On a folding quadcopter, this arm carries one motor and swings 90° clockwise, seen from above. Datum: pivot axis x = y = 0, motor toward +x, z from the ground; millimetres.

- Pivot post 3.0 in diameter. Its collar at z 13.1 has three teeth 0.25 high, tops 7° and flanks 8° wide, the first at 15°. The arm must click over them when open and when folded.
- A spring ring presses down at z 16.9; the roof over the pivot is at z 17.25.
- Open stop: a wall end at x 0, y 3.25 to 4.2. Folded, a wall end meets the arm's −y side. Either sees 0.15 N m.
- Motor 6.0 × 12, axis x 15, front face z 21.5, pushed in from below.
- A foot closes the underside at z 13.1. Its strap, outside the motor, has a window 2.4 wide with its top edge at z 21.0.
- Two 0.5 leads run from the motor and leave on the −y side by the pivot.
- A landing pushes up under the motor with 10 N.
- 400,000 a year.

The leads need a path and the landing needs depth, so the beam is a channel open below: 5 mm wide, 3.8 deep, with 1.1 mm walls. Its weak place is 3 mm from the pivot, where the leads leave through a notch in one wall. There 10 N × 12 mm / 3.9 mm³ gives 31 MPa, under the 40 or so at which ABS yields.

For the open stop, a shoulder of 4.1 mm radius on the eye presses squarely on the wall end: 41 N, about 13 MPa. Folded, the beam's own side is the stop. Under the eye, two sets of three teeth sit 60° apart. One set traps the collar's teeth when open, the other when folded.

The motor slides up against a 1 mm lip. Three ribs on a 5.92 mm circle are crushed by the can and centre it, so the bore needs no close tolerance. A ramped catch outside the pod takes the strap. Injection moulding forms all of this in one piece.

CAD program (CadQuery, mm):

```python
"""Arm B. Front right and rear left; it folds clockwise, seen from above."""

import math
import cadquery as cq

plate = 1.1  # floors, lugs, arms and feet
draft = 0.6
play = 0.1  # each side of what moves or drops in
seam_z = 13.0  # lower cover to chassis
catch_gap = 0.15
fold = 90
lug_r = 4.2
post_d = 3.0
eye_play = 0.1
arm_l = 15.0
beam_half, eye_r = 2.5, 2.65
shoulder_r = lug_r - play
arm_z0, arm_z1 = seam_z + play, 16.9
pod_r, pod_z, pod_lip, pod_hole_d = 4.15, 22.5, 1.0, 3.4
step_x, step_half, step_r = 9.0, 1.8, 0.95
duct_half = 0.75
duct_x = 9.6
lead_notch_x, lead_notch_z = 3.9, 14.6
strap_window_half, strap_catch_z, strap_barb = 1.1, 21.0, 0.68
teeth, tooth_h, tooth_top, tooth_flank, tooth_turn = 3, 0.25, 7, 8, 15  # top, flank and the first tooth's place in degrees round the post
motor_d = 6.0
motor_z = pod_z - pod_lip
motor_seat = 6.0
pod_crush = 0.04


def lean(height, angle=draft):
    return height * math.tan(math.radians(angle))


def rib(x0, x1, y0, y1, z0, z1):
    return (
        cq.Workplane("XY", origin=((x0 + x1) / 2, (y0 + y1) / 2, z0))
        .rect(x1 - x0, y1 - y0)
        .extrude(z1 - z0, taper=draft)
    )


def turned(profile, x=0.0, y=0.0):
    """A round body from its (radius, z) profile, standing at x, y."""
    body = cq.Workplane("XZ").polyline(profile).close().revolve(360, (0, 0, 0), (0, 1, 0))
    return body.translate((x, y, 0))


def detent_teeth(angle, root_z, tip_z):
    """A ring of teeth with radial flanks round a pivot, the first at this angle."""
    sections = []
    for r in (post_d / 2 - 0.3, eye_r + 0.3):
        top, root = lean(r, tooth_top / 2), lean(r, tooth_top / 2 + tooth_flank)
        points = [(r, -root, root_z), (r, root, root_z), (r, top, tip_z), (r, -top, tip_z)]
        sections.append(cq.Wire.makePolygon(points, close=True))
    tooth = cq.Workplane(obj=cq.Solid.makeLoft(sections, True))
    return [tooth.rotate((0, 0, 0), (0, 0, 1), angle + 360 * k / teeth) for k in range(teeth)]


def crush_ribs(z0, z1, crush):
    """Three sharp ribs without draft that the motor's can crushes, from their lead-in at z0 to z1."""
    crest, deep = motor_d / 2 - crush, 0.8
    sections = []
    for z, back in ((z0, 0.4), (z0 + math.copysign(1.0, z1 - z0), 0), (z1, 0)):
        x = crest + back
        points = [(x, 0, z), (x + deep, -lean(deep, 30), z), (x + deep, lean(deep, 30), z)]
        sections.append(cq.Wire.makePolygon(points, close=True))
    ridge = cq.Workplane(obj=cq.Solid.makeLoft(sections, True))
    return [ridge.rotate((0, 0, 0), (0, 0, 1), angle).translate((arm_l, 0, 0)) for angle in (0, 120, 240)]


def arm_room():
    """The eye with its detent teeth, the motor's seat and the channel for the leads, which leave by a notch on the side toward which the arm folds."""
    r, bore, z = post_d / 2 + eye_play, (motor_d + play) / 2, arm_z0 + tooth_h
    relief = turned([(0, arm_z0), (eye_r + 0.15, arm_z0), (eye_r + 0.1, z), (0, z)])
    for angle in (tooth_top + tooth_flank, fold - tooth_top - tooth_flank):
        for tooth in detent_teeth(tooth_turn + angle, z, arm_z0):
            relief = relief.cut(tooth)
    room = (
        rib(0, duct_x + plate + play, -beam_half + plate, beam_half - plate, arm_z0, arm_z1 - plate)
        .union(rib(0.3, lead_notch_x, -beam_half - 1, 0, arm_z0, lead_notch_z))
        .cut(turned([(0, arm_z0), (eye_r - 0.1, arm_z0), (eye_r - 0.05, arm_z1), (0, arm_z1)]))
        .union(rib(step_x + plate + play / 2, arm_l, -duct_half, duct_half, arm_z0, motor_z))
        .union(turned([(0, arm_z0), (bore + 0.25, arm_z0), (bore + 0.06, arm_z0 + 0.4), (bore - 0.02, motor_z), (pod_hole_d / 2, motor_z), (pod_hole_d / 2, pod_z), (0, pod_z)], arm_l))
    )
    for ridge in crush_ribs(motor_z - motor_seat, motor_z, pod_crush):
        room = room.cut(ridge)
    return room.union(
        turned([(0, arm_z0), (r + 0.2, arm_z0), (r, arm_z0 + 0.3), (r - 0.035, arm_z1), (0, arm_z1)])
    ).union(relief)


arm = (
    cq.Workplane("XY", origin=(arm_l / 2, 0, arm_z0))
    .slot2D(arm_l + 2 * beam_half, 2 * beam_half)
    .extrude(arm_z1 - arm_z0, taper=draft)
)
arm = arm.union(turned([(0, arm_z0), (eye_r, arm_z0), (eye_r - lean(arm_z1 - arm_z0), arm_z1), (0, arm_z1)]))

# the shoulder is the open stop: its flat at x = 0 presses squarely on the wall end
shoulder = (
    cq.Workplane("XY", origin=(0, 0, arm_z0))
    .lineTo(shoulder_r, 0)
    .threePointArc((shoulder_r * math.sqrt(0.5), shoulder_r * math.sqrt(0.5)), (0, shoulder_r))
    .close()
    .extrude(arm_z1 - arm_z0, taper=draft)
)
arm = arm.union(shoulder)

# pod, and the step beside it
waist = pod_r - lean(arm_z1 - arm_z0, 2 * draft)
arm = arm.union(turned([(0, arm_z0), (pod_r, arm_z0), (waist + 0.03, arm_z1), (0, arm_z1)], arm_l))
top = (
    cq.Sketch()
    .push([(arm_l, 0)])
    .circle(waist)
    .reset()
    .push([((step_x + arm_l) / 2, 0)])
    .rect(arm_l - step_x, 2 * step_half)
    .reset()
    .clean()
    .vertices(cq.selectors.BoxSelector((step_x - 1, -pod_r, -1), (arm_l - 1, pod_r, 1)))
    .fillet(step_r)
    .reset()
)
head = (
    cq.Workplane("XY", origin=(0, 0, arm_z1))
    .placeSketch(top)
    .extrude(pod_z - arm_z1, taper=draft)
    .faces(">Z")
    .edges()
    .fillet(0.3)
)
arm = arm.union(head).cut(arm_room())

# ramp and catch for the foot's strap
x, half, top = arm_l + pod_r, strap_window_half - 0.2, strap_catch_z - catch_gap
ramp = (
    cq.Workplane("XZ")
    .polyline([(x - 0.6, arm_z0), (x - 0.15, arm_z0), (x + strap_barb, top - 0.55), (x + strap_barb, top), (x - 0.6, top)])
    .close()
    .extrude(half, both=True)
)
arm = arm.union(ramp)

result = arm
```
